Half of a smooth pod is needed round the body of a sterilisable bone saw. z runs along the tool axis from the robot's flange, x toward the blade, y toward this half; mm.

- Shank: 44 in diameter along z, from a ring nut that ends at z = 96 to z = 214. M3 threads at z = 128 and 208 face +y.
- Motor tube: crosses the shank at z = 183, 15 degrees off square, its upper end leaning away from the flange. It is 38 thick above, 34 below.
- An M2.5 screw head on the tube's +y side, 20 below the crossing, must not back out.
- A 20 mm marker post stands along y at z = 153 and carries a plate whose underside is at y = 59.5. A 7 mm hole in the plate, over the M3 thread at z = 208, lets that screw and its driver through. Post and plate stay on when this half comes off.
- The other half meets it at y = 0 and may fill openings.
- Washed and steamed after each use; no hollow may hold fluid.
- 50 a year.

The marker plate decides the shape, because the half has to leave from under it. It lifts 24 mm, which clears the shank's 22 mm radius, and then slides toward −x. At 33 mm thick it reaches y = 57 when lifted, 2.5 below the plate. A notch 21 mm wide, open toward +x, lets it pass the post.

It is printed solid in white PA12, so no closed cavity keeps fluid, and tumbled smooth. It stays unpainted, as paint would suffer in the steriliser.

The shank's bore is 44.3 mm and locates the half; those for the tube are 39 and 35, half a millimetre clear all round. The shank's bore needs its 0.3 mm of play for the printer: a 44 mm bore that came out 0.3 mm too small, an ordinary error, would hold the half 2.4 mm off its seat until the screws forced it down. Screwed down, the half settles 0.15 mm on to the shank, which brings its flat face to y = 0 and leaves the tube 0.35 mm on this side. The M3 heads sink into deep 6.4 mm holes and bear on 2.85 mm of nylon over the shank. A blind pocket over the M2.5 head then leaves it about 0.4 mm, so it stays captive. Beside the notch, a relief 15 mm deep removes what would be a knife edge against the motor's bore.

The part in build123d (millimetres):

```python
"""Saw shell left. Half of the white pod round the shank: solid, so that it keeps no fluid, and unscrewed for washing.

The left half lifts clear of the shank under the marker array, and slides off its post through a notch; a tongue of the right half fills that notch as far in as the shank's side, and leaves it open from there to the post"""

import math
from collections import namedtuple
from functools import cache
from build123d import *

COUPLER_END = 84
SHANK_D = 44
SHANK_END = 214
SAW_AT, SAW_LEAN = 183, 15
POD_ROWS = ((272, 9, 272, 17, 4, 2), (268, 1, 268, 21, 11, 2), (250, -14, 250, 27, 21, 2.2), (220, -33, 220, 32, 29, 2.4), (190, -45, 190, 34, 33, 2.4), (162, -50, 162, 33, 33, 2.3),
            (138, -40, 138, 31, 31, 2.2), (118, -28, 118, 28, 27, 2), (104, -25, 104, 25, 25, 2))
POD_SCREWS = (128, 208)
POD_RELIEF = 15  # to this depth the left half's notch is open into the motor's bore, so that no knife edge stands between them
POD_PLAY = 0.3  # on the shank's diameter, since a printed bore may come out this much too small
MOTOR_TUBE = 38
MOTOR_SEAT = 34
TUBE_LOW = -24
ARRAY_AT = 153
ARRAY_POST = (20, 40)
PITCH = {2: 0.4, 2.5: 0.45, 3: 0.5, 4: 0.7, 5: 0.8, 6: 1, 8: 1.25, 10: 1.5, 12: 1.75}
TAP_DRILL = {2: 1.6, 2.5: 2.05, 3: 2.5, 4: 3.3, 5: 4.2, 6: 5, 8: 6.8, 10: 8.5, 12: 10.2}
CLEARANCE = {2: 2.4, 2.5: 2.9, 3: 3.4, 4: 4.5, 5: 5.5, 6: 6.6, 8: 9, 10: 11, 12: 13.5}


def corners(outline):
    """(diameter, z) or (diameter, z, chamfer) to (radius, z), with the chamfers cut."""
    points, out = [Vector(p[0] / 2, p[1]) for p in outline], []
    for k, p in enumerate(outline):
        ends = [points[k] + (q - points[k]).normalized() * p[2] for q in (points[k - 1], points[(k + 1) % len(points)])] if len(p) > 2 else [points[k]]
        out += [(round(q.X, 4), round(q.Y, 4)) for q in ends]
    return [p for k, p in enumerate(out) if p != out[k - 1]]


def half(outline, frame=Location()):
    """The half section of a turned shape."""
    return Face(Wire.make_polygon([(frame * Pos(r, 0, z)).position for r, z in corners(outline)]))


def spun(outline, frame=Location()):
    """A turned body about the Z axis of a frame."""
    return Solid.revolve(half(outline), 360, Axis.Z).moved(frame)


def sleeve(bore, outside, low, high):
    return [(bore, low), (outside, low), (outside, high), (bore, high)]


def block(x0, x1, y0, y1, z0, z1):
    return Solid.make_box(x1 - x0, y1 - y0, z1 - z0, Plane((x0, y0, z0)))


def rounded(points, plane=Plane.XY):
    """A face through corners (u, v) or (u, v, radius)."""
    flat, stops = [Vector(p[0], p[1]) for p in points], []
    for k, p in enumerate(points):
        here = flat[k]
        if len(p) < 3 or not p[2]:
            stops.append([here])
            continue
        a, b = (flat[k - 1] - here).normalized(), (flat[(k + 1) % len(flat)] - here).normalized()
        angle = math.acos(a.dot(b)) / 2
        leg = p[2] / math.tan(angle)
        stops.append([here + a * leg, here + (a + b).normalized() * (p[2] / math.sin(angle) - p[2]), here + b * leg])
    edges = []
    for k, stop in enumerate(stops):
        edges += [Edge.make_three_point_arc(*stop)] if len(stop) > 1 else []
        if (stop[-1] - stops[(k + 1) % len(stops)][0]).length > 1e-6:
            edges.append(Edge.make_line(stop[-1], stops[(k + 1) % len(stops)][0]))
    return Face(Wire(edges)).moved(plane.location)


def oblong(u0, u1, v0, v1, radius=0):
    return [(u0, v0, radius), (u1, v0, radius), (u1, v1, radius), (u0, v1, radius)]


Bore = namedtuple("Bore", "kind at out d depth through sink")


def plain(points, out, d, depth, sink=None, through=True):
    return [Bore("clear", Vector(p), Vector(out), d, depth, through, sink) for p in points]


def clear(points, out, thread, depth, sink=None):
    return plain(points, out, CLEARANCE[thread], depth, sink)


def steps(hole):
    """Drill diameter, depth of its full diameter, and depth of the finished diameter."""
    if hole.kind == "tap":
        done = hole.depth + 2 * PITCH[hole.d] * hole.through
        return TAP_DRILL[hole.d], done + 2 * PITCH[hole.d], done
    done = hole.depth + 0.3 * hole.through
    return (round(hole.d - 0.2, 1), done + 0.6, done) if hole.kind == "ream" else (hole.d, done, done)


def drill(holes):
    """Cuts the holes out of the part that is being built."""
    bits = []
    for hole in holes:
        core, deep, done = steps(hole)
        wide, sunk = hole.sink or (hole.d, 0)
        mouth = [(wide + 0.4, 0.2), (hole.d, (hole.d - wide) / 2)] if sunk is None else [(wide, 0.2), (wide, -sunk), (hole.d, -sunk)] if sunk else [(wide, 0.2)]
        bits.append(spun([(0, 0.2), *mouth, (hole.d, -done), (core, -done), (core, -deep), (0, -deep - 0.3 * core)], Plane(hole.at, z_dir=hole.out).location * Rot(0, 0, 37)))
    add(bits, mode=Mode.SUBTRACT, clean=False)


def half_section(x0, z0, x1, z1, half, n):
    """One side of a full oval that spans from (x0, z0) to (x1, z1)."""
    middle, reach, points = Vector((x0 + x1) / 2, 0, (z0 + z1) / 2), Vector((x0 - x1) / 2, 0, (z0 - z1) / 2), []
    for k in range(11):
        c, s = math.cos(k * math.pi / 10), math.sin(k * math.pi / 10)
        swell = (abs(c) ** n + abs(s) ** n) ** (-1 / n)
        points.append(middle + reach * (c * swell) + Vector(0, half * s * swell, 0))
    across = Vector(0, half * math.pi / 10, 0)
    return Edge.make_spline(points, [across, -across], parameters=list(range(11)), scale=False)


def inset(rows, wall):
    """The rows of the room inside a wall; it runs a little past both ends."""
    out = []
    for k, row in enumerate(rows):
        before, after, moved = rows[max(k - 1, 0)], rows[min(k + 1, len(rows) - 1)], []
        past = (k == len(rows) - 1) - (k == 0)
        for i, side in ((0, 1), (2, -1)):
            way = Vector(after[i] - before[i], after[i + 1] - before[i + 1]).normalized()
            moved += [row[i] + side * wall * way.Y + past * way.X, row[i + 1] - side * wall * way.X + past * way.Y]
        out.append((*moved, row[4] - wall, row[5]))
    return out


def doubled(rows):
    """A row between each two, on curves that never overshoot."""
    steps = [[v - u for u, v in zip(a, b)] for a, b in zip(rows, rows[1:])]
    slopes = [steps[0], *([2 * p * q / (p + q) if p * q > 0 else 0 for p, q in zip(a, b)] for a, b in zip(steps, steps[1:])), steps[-1]]
    out = [rows[0]]
    for k in range(len(steps)):
        out += [tuple((a + b) / 2 + (p - q) / 8 for a, b, p, q in zip(rows[k], rows[k + 1], slopes[k], slopes[k + 1])), rows[k + 1]]
    return out


@cache
def skin(rows, wall=0):
    """The smooth body through the rows, or the room inside its wall."""
    rows = inset(doubled(rows), wall) if wall else doubled(rows)
    sides = [[half_section(*row[:4], way * row[4], row[5]) for row in rows] for way in (1, -1)]
    flanks = [Shell.make_loft([Wire([edge]) for edge in side]).face() for side in sides]
    ends = [Face(Wire([sides[0][k], sides[1][k]])) for k in (0, -1)]
    return Solid(Shell(flanks + ends))


SAW_FRAME = Pos(0, 0, SAW_AT) * Rot(0, SAW_LEAN - 90, 0)  # Z up the motor, X along the blade's pivot
POD_FRAME = Rot(0, -90, 0)
HEAD_KEY_Z = TUBE_LOW + 4
side = 1

tube, seat, notch, share = MOTOR_TUBE + 1, MOTOR_SEAT + 1, ARRAY_POST[0] / 2 + 0.5, block(-80, 80, 0.15, 80, 0, 300)
tongue = block(SHANK_D / 2 + 0.3, 80, -80, 0.15, ARRAY_AT - notch + 0.3, ARRAY_AT + notch - 0.3)
with BuildPart() as part:
    add(skin(POD_ROWS).moved(POD_FRAME))
    add(share if side > 0 else share + tongue, mode=Mode.INTERSECT)
    add(spun(sleeve(0, SHANK_D + POD_PLAY, COUPLER_END, SHANK_END + 1), Rot(0, 0, -90)), mode=Mode.SUBTRACT)
    add(spun([(0, 60), (tube, 60), (tube, 0), (seat, 0), (seat, -80), (0, -80)], SAW_FRAME * Rot(0, 0, -90)), mode=Mode.SUBTRACT)
    add(Solid.make_cylinder(3, MOTOR_SEAT / 2 + 3, Plane((0, 0, HEAD_KEY_Z), z_dir=(0, 1, 0))).moved(SAW_FRAME), mode=Mode.SUBTRACT)
    drill(clear([(0, 40, z) for z in POD_SCREWS], (0, 1, 0), 3, 20, (6.4, 40 - SHANK_D / 2 - 3)))
    if side > 0:
        extrude(rounded(oblong(-notch, 80, ARRAY_AT - notch, ARRAY_AT + notch, notch), Plane.XZ), 80, dir=(0, 1, 0), mode=Mode.SUBTRACT)
        add(block(0, 80, 0, POD_RELIEF, ARRAY_AT, ARRAY_AT + 2 * notch), mode=Mode.SUBTRACT)
    else:
        add(block(-seat / 2, seat / 2, -80, 0.15, -80, 0).moved(SAW_FRAME), mode=Mode.SUBTRACT)
        mirror(about=Plane.XZ, mode=Mode.REPLACE)

result = part.part
```
